- Joins a robot arm's first drive, below, to its second, at the side. The housing turns with the first.
- Datum: where the two axes cross at right angles.
- Each drive ends in a rim of 185.88 mm diameter, facing the datum. The rim's end is 110 mm away, the drive's fixed housing 129 mm. Between them the rim has 20 radial M6 threads, evenly spaced 119 mm from the datum, and one 4 mm pin 124 mm from it, midway between two threads: on the first drive toward the second, on the second at the top.
- A steel band, 17.4 mm wide and 0.8 mm thick, is glued round this part over each ring of screws. It stays within the drives' 216 mm outside.
- Each drive gives up to 1,147 N·m.
- On top sits a 190 mm lamp cover with four M4 screws on a 172 mm circle. Its plane passes 110 mm above the datum and tilts 15° away from the side drive, its centre 5 mm that way.
- A hand must reach in there to thread wires.
- A camera mast needs two M6 threads, 55 mm below and 10 mm above the datum, 20° clockwise, seen from above, from the side opposite the second drive.
- Dust and splashes. 40 a year.

Two crossing barrels with three openings make a hollow shape that would waste most of a solid block. At 40 a year a die doesn't pay. A sand casting in A356 round one core does it, and only the three openings and the outsides of the two collars are milled.

Each drive's rim enters a 186 mm collar and stops on a shoulder. Twenty sunk M6 screws pull the collar onto the rim. At peak torque each carries 1,147 / 0.093 / 20 = 617 N. The collars are about 14 mm thick, so the screw heads sink in. Their outsides lie 1 mm below the drives', which leaves 0.2 mm over the 0.8 mm band. Sand can't hold that, so they are milled. A keyway finds the pin, and the housing goes on in one position only.

The walls are an even 7 mm, which fills well in sand. They also hold the mast's threads. They freeze before the thick collars and the 12 mm lip round the top opening and can't feed them, so the risers must stand on collars and lip, not on the walls. The top is cut at the lamp's 15° and opened to 156 mm, enough for a hand.

The model, in CadQuery:

```python
"""Shoulder."""

import cadquery as cq

SHOULDER_H = 345
SEAM_1 = 216
SEAM_2 = 129
GAP = 1                         # between a housing and the link that it turns
BASE_R = 108
SHOULDER_ROWS = ((-128, 108), (-110, 108), (-50, 108), (10, 107), (80, 101), (160, 88))
SHOULDER_STUB = ((-30, 84), (10, 99), (60, 106), (110, 108), (128, 108))
SHOULDER_TOP, SHOULDER_TILT = 110, 15
THICK_WALL = 7
LIP_T = 10
BAND_SINK = 1
CROWN_BORE = 156
CROWN_PCD = 172
KEY_D, PIN_L, PIN_IN, KEYWAY_L = 4, 8, 5, 7                 # the pins that clock each link and each cartridge

R = 108                         # the housing's outside
BAND = 18
MOUTH = 194                     # the housing's counterbore
RIM = MOUTH - 8
Z_TOP = GAP + BAND
SCREW_M, SCREW_CLEARANCE, SCREWS = 6, 6.6, 20               # the collar's screws

MAST_TURN = -20
MAST_ARMS = (-55, 10)
CROWN = cq.Plane(cq.Location((0, 0, SHOULDER_TOP), (1, 0, 0), SHOULDER_TILT) * cq.Location((0, -5, 0)))     # the shoulder's sloping top face
J1_COLLAR = cq.Plane.named("XY", origin=(0, 0, SEAM_1 - SHOULDER_H))
J2_COLLAR = cq.Plane.named("XZ", origin=(0, SEAM_2, 0))
SUNK_BY = 0.3                   # of a countersunk head below the face


def barrel(rows, wall=0):
    """A round body about z through rows, less a wall."""
    flank = [(r - wall, z) for z, r in rows]
    return (
        cq.Workplane("YZ")
        .moveTo(0, rows[0][0])
        .lineTo(*flank[0])
        .spline(flank[1:], includeCurrent=True)
        .lineTo(0, rows[-1][0])
        .close()
        .revolve(360, (0, 0), (0, 1))
    )


def crossing_barrels(wall=0):
    upright = barrel(SHOULDER_ROWS, wall).rotate((0, 0, 0), (0, 0, 1), 180)
    stub = barrel(SHOULDER_STUB, wall).rotate((0, 0, 0), (1, 0, 0), -90)
    return upright.union(stub)


def above_crown(z):
    return cq.Workplane(CROWN).workplane(offset=z).rect(800, 800).extrude(400)


def is_crossing(edge):
    """The barrels meet in the only edges that don't lie in a plane along the axes."""
    box = edge.BoundingBox()
    return min(box.xlen, box.ylen, box.zlen) > 1


def shoulder_skin():
    y_end, z_end = SHOULDER_STUB[-2][0], SHOULDER_ROWS[1][0]
    trim = cq.Workplane("XY").box(400, 400, 400, centered=(True, False, False)).translate((0, y_end - 400, z_end))
    return crossing_barrels().edges().filter(is_crossing).fillet(6).intersect(trim).cut(above_crown(0))


def turned(profile, at):
    body = cq.Workplane("YZ").polyline(profile).close().revolve(360, (0, 0), (0, 1))
    return cq.Workplane(obj=body.val().moved(at.location))


def collar(at):
    """The band seat that slides over a torque sensor."""
    return cq.Workplane(at).workplane(offset=GAP).circle(R - BAND_SINK).extrude(BAND)


def with_collar(room, at):
    """A room that ends in a collar's bore, behind the shoulder that the sensor stops on."""
    stop = RIM / 2 - 4
    # it ends at the collar's outside, clear of the wall of a crossing barrel
    backing = turned([(stop, -2), (R, -2), (R, Z_TOP + 5 + 0.75 * (R - stop)), (stop, Z_TOP + 5)], at)
    bore = turned([(0, 0), (RIM / 2, 0), (RIM / 2, Z_TOP), (stop, Z_TOP), (stop, Z_TOP + 2), (0, Z_TOP + 2)], at)
    return room.cut(backing).union(bore)


def shoulder_room():
    crown_bore = cq.Workplane(CROWN).workplane(offset=-LIP_T - 4).circle(CROWN_BORE / 2).extrude(LIP_T + 5)
    room = crossing_barrels(THICK_WALL).cut(above_crown(-LIP_T - 2)).union(crown_bore)
    return with_collar(with_collar(room, J1_COLLAR), J2_COLLAR)


def keyway(at):
    slot = cq.Sketch().rect(KEY_D + 0.1, 2 * (PIN_L - PIN_IN) + KEY_D).vertices().fillet(1.8)
    return cq.Workplane(at).workplane(offset=GAP).center(0, RIM / 2).placeSketch(slot).extrude(KEYWAY_L)


def collar_holes(at):
    """Countersunk holes, from the collar's outside to its bore."""
    r = SCREW_CLEARANCE / 2
    cone = round(2.24 * SCREW_M + 2 * SUNK_BY, 2)
    depth = R - RIM / 2
    hole = (
        cq.Workplane("XY")
        .polyline([(0.2, 0), (0.2, cone / 2 + 0.2), (r - cone / 2, r), (-depth, r), (-depth, 0)])
        .close()
        .revolve(360, (0, 0), (1, 0))
        .val()
    )
    return (
        cq.Workplane(at)
        .workplane(offset=GAP + BAND / 2)
        .polarArray(R - BAND_SINK, 9, 360, SCREWS)
        .eachpoint(lambda loc: hole.moved(loc), True)
    )


crown_holes = cq.Workplane(CROWN).polarArray(CROWN_PCD / 2, 45, 360, 4).circle(4 / 2).extrude(-(LIP_T + 3))
mast_holes = (
    cq.Workplane("XZ", origin=(0, -BASE_R - 0.5 + THICK_WALL + 3, 0))
    .pushPoints([(0, z) for z in MAST_ARMS])
    .circle(6 / 2)
    .extrude(THICK_WALL + 3)
    .rotate((0, 0, 0), (0, 0, 1), MAST_TURN)
)

link = (
    shoulder_skin()
    .union(collar(J1_COLLAR))
    .union(collar(J2_COLLAR))
    .cut(shoulder_room())
    .cut(keyway(J1_COLLAR))
    .cut(keyway(J2_COLLAR))
    .cut(collar_holes(J1_COLLAR))
    .cut(collar_holes(J2_COLLAR))
    .cut(crown_holes)
    .cut(mast_holes)
)

result = link
```
